A servo's supply lead leaves through a notch in its aluminium wall, and that opening has to be sealed against splashes, dust and petrol. The lead also flexes there as the car shakes.

Datum is the notch's lower edge, at mid-width on the wall's outer face. The notch is 7 mm wide and 3.5 mm high, in a wall 1.6 mm thick that curves outward at 31.6 mm radius. A plastic cover with a rubber ring on its rim closes it from below. Behind the wall there are 9.4 mm between the cover's lips, and 1.9 mm to a circuit board. Outside, up to 6 mm may project.

The lead is flat: three cores, each 1.4 mm in diameter, side by side at 1.4 mm pitch, centred 1.7 mm above the datum. It is threaded through before its ends are soldered. The part goes in by hand with the cover. Yearly need: 20,000.

The seal has to grip both the notch and three round cores, so it is moulded in NBR, which stands petrol and oil.

Its waist is 7.4 mm wide and 3.7 mm high in a 7 × 3.5 mm notch. Closing the cover squeezes it on all sides. Flanges inside and outside the wall reach 1 mm past the notch at the sides and top, so a pull on the lead cannot drag the grommet out. The inner flange is 9 mm wide and passes between the cover's lips. Both flanges follow the wall's curve where they touch it.

The lead's passage is three 1.2 mm holes joined by a narrow slot. Each 1.4 mm core is gripped by 0.2 mm, and the valleys between cores are filled. A slide in the mould forms this passage.

Outside, the waist continues as a tail to 4.5 mm from the wall, which supports the lead where it starts to bend.

The model, in CadQuery:

```python
"""Grommet. Its waist is squeezed in the case's notch between two flanges, and its slot grips each core of the lead.

Origin in the middle of the case's base, +x into the case from the notch, +z up; the datum on the notch's lower edge is at (-28.5, 0, 4).
"""

import cadquery as cq

LENGTH, END_R = 57, 31.6
END_X = LENGTH / 2 - END_R  # centre of the curve at the +x end, opposite the notch
CASE_Z = 4
WALL = 1.6
FIT = 0.1
NOTCH_W, NOTCH_H = 7, 3.5  # for the grommet
WIRE_D, WIRE_Z = 1.4, 5.7
GROMMET_FLANGE, GROMMET_TAIL, GROMMET_SQUEEZE = 1, 3.5, 0.2


def rounded_block(x, length, width, height):
    return (
        cq.Workplane("XY", origin=(x, 0, CASE_Z))
        .box(length, width, height, centered=(True, True, False))
        .edges("|Z")
        .fillet(0.5)
    )


face, height = -LENGTH / 2, NOTCH_H + GROMMET_FLANGE

flanges = rounded_block(
    face + WALL / 2 + FIT,
    WALL + 2 * GROMMET_FLANGE + 0.4,
    NOTCH_W + 2 * GROMMET_FLANGE,
    height,
)

# The case's curved wall at the notch
wall = (
    cq.Workplane("XY", origin=(-END_X, 0, CASE_Z))
    .circle(END_R)
    .circle(END_R - WALL)
    .extrude(height)
)

waist = rounded_block(
    face + (WALL - GROMMET_TAIL) / 2,
    GROMMET_TAIL + WALL + 2 * GROMMET_FLANGE,
    NOTCH_W + 2 * GROMMET_SQUEEZE,
    NOTCH_H + GROMMET_SQUEEZE,
)

lead_slot = (
    cq.Workplane("YZ", origin=(face, 0, WIRE_Z))
    .rect(2 * WIRE_D, WIRE_D / 3)
    .extrude(2 * GROMMET_TAIL, both=True)
)
lead_cores = (
    cq.Workplane("YZ", origin=(face, 0, WIRE_Z))
    .rarray(WIRE_D, 1, 3, 1)
    .circle((WIRE_D - GROMMET_SQUEEZE) / 2)
    .extrude(2 * GROMMET_TAIL, both=True)
)

result = flanges.cut(wall).union(waist).cut(lead_slot.union(lead_cores))
```
